This part joins the base of a handheld eye microscope to its head, inside a plastic grip, and keeps the two in line. Heights are from its lower end.

- Each end stands in a slot 8.00 mm wide and 2.5 mm deep, open to the rear. The slot floors are 124.3 mm apart. An M4 screw comes in along the axis at each end and reaches 6.5 mm deep. The aim must be adjustable by a fraction of a degree before the lower one is tightened.
- The grip's halves bear on its front and rear, with 2.9 mm screws passing through at 19.8 and 105.3 mm.
- A circuit board hangs behind it on two M2 screws at 31.3 and 90.3 mm, which reach 3.4 mm in.
- From 3.6 to 5.8 mm it passes a round hole of 14.2 mm.

Worst load: 20 N rearward, 200.5 mm up, with the lower end held. Mass counts. 1,000 a year.

The part must be straight, light and stiff, with flat faces front and rear. Square aluminium 6061 bar gives that with little machining. At 9.525 mm its diagonal is 13.5 mm, so it passes the 14.2 mm hole.

Both ends are milled to tenons 7.95 mm wide in one set-up, so they lie parallel. They keep that width for 3 mm, more than the slots' depth. The 0.05 mm of play over a 9.5 mm flank allows 0.3 degrees for setting the aim.

The ends are tapped M4, 8 mm deep. The cross holes are 3.2 mm, and the board's M2 threads are 4.2 mm deep.

The weakest section is at the lower cross hole: 20 N x 181 mm / 96 mm³ = 38 MPa, against a yield of about 240 MPa. The bar weighs about 30 g; steel would weigh nearly three times as much.

The model, in CadQuery:

```python
"""Spine."""

import cadquery as cq

PITCH = {2: 0.4, 2.5: 0.45, 3: 0.5, 4: 0.7, 5: 0.8, 6: 1}  # ISO 261, coarse
POST_Z = 20.7
CHASSIS_T = 6
TENON_W = 7.95
TENON_L = 3
TENON_RUN_OUT = 3.175
MORTISE_DEPTH = 2.5
RAIL_Z = POST_Z + CHASSIS_T
TOP_Z = 152
SPINE = 9.525
SHELL_SCREW_ZS = (44, 129.5)
BOARD_Z = 85
BOARD_HOLES = [(0, -29.5), (0, 29.5)]
TONGUE_H = 3.5
SPINE_Z = RAIL_Z - MORTISE_DEPTH
SPINE_L = TOP_Z - TONGUE_H - SPINE_Z
SIDES = (-1, 1)


def tapped(d, depth):
    """A blind thread, and the core hole that runs two pitches further."""
    pitch = PITCH[d]
    core, end = (d - pitch) / 2, depth + 2 * pitch
    return (
        cq.Workplane("XZ")
        .polyline([(0, 1), (d / 2, 1), (d / 2, -depth), (core, -depth), (core, -end), (0, -end - 0.6 * core)])
        .close()
        .revolve(360, (0, 0), (0, 1))
    )


tenon_cuts = (
    cq.Workplane("XZ")
    .pushPoints([(s * (TENON_W + SPINE) / 2, z) for z in (0, SPINE_L) for s in SIDES])
    .rect(SPINE, 2 * (TENON_L + TENON_RUN_OUT))
    .extrude(SPINE, both=True)
    .edges("|Y")
    .fillet(TENON_RUN_OUT)
)
shell_holes = (
    cq.Workplane("XZ")
    .pushPoints([(0, z - SPINE_Z) for z in SHELL_SCREW_ZS])
    .circle(3.2 / 2)
    .extrude(SPINE, both=True)
)
end_tap = tapped(4, 8)
board_tap = tapped(2, 4.2).rotate((0, 0, 0), (1, 0, 0), -90)

spine = (
    cq.Workplane("XY")
    .box(SPINE, SPINE, SPINE_L, centered=(True, True, False))
    .cut(tenon_cuts)
    .cut(end_tap.rotate((0, 0, 0), (1, 0, 0), 180))
    .cut(end_tap.translate((0, 0, SPINE_L)))
    .cut(shell_holes)
)
for _, y in BOARD_HOLES:
    spine = spine.cut(board_tap.translate((0, SPINE / 2, BOARD_Z + y - SPINE_Z)))

result = spine
```
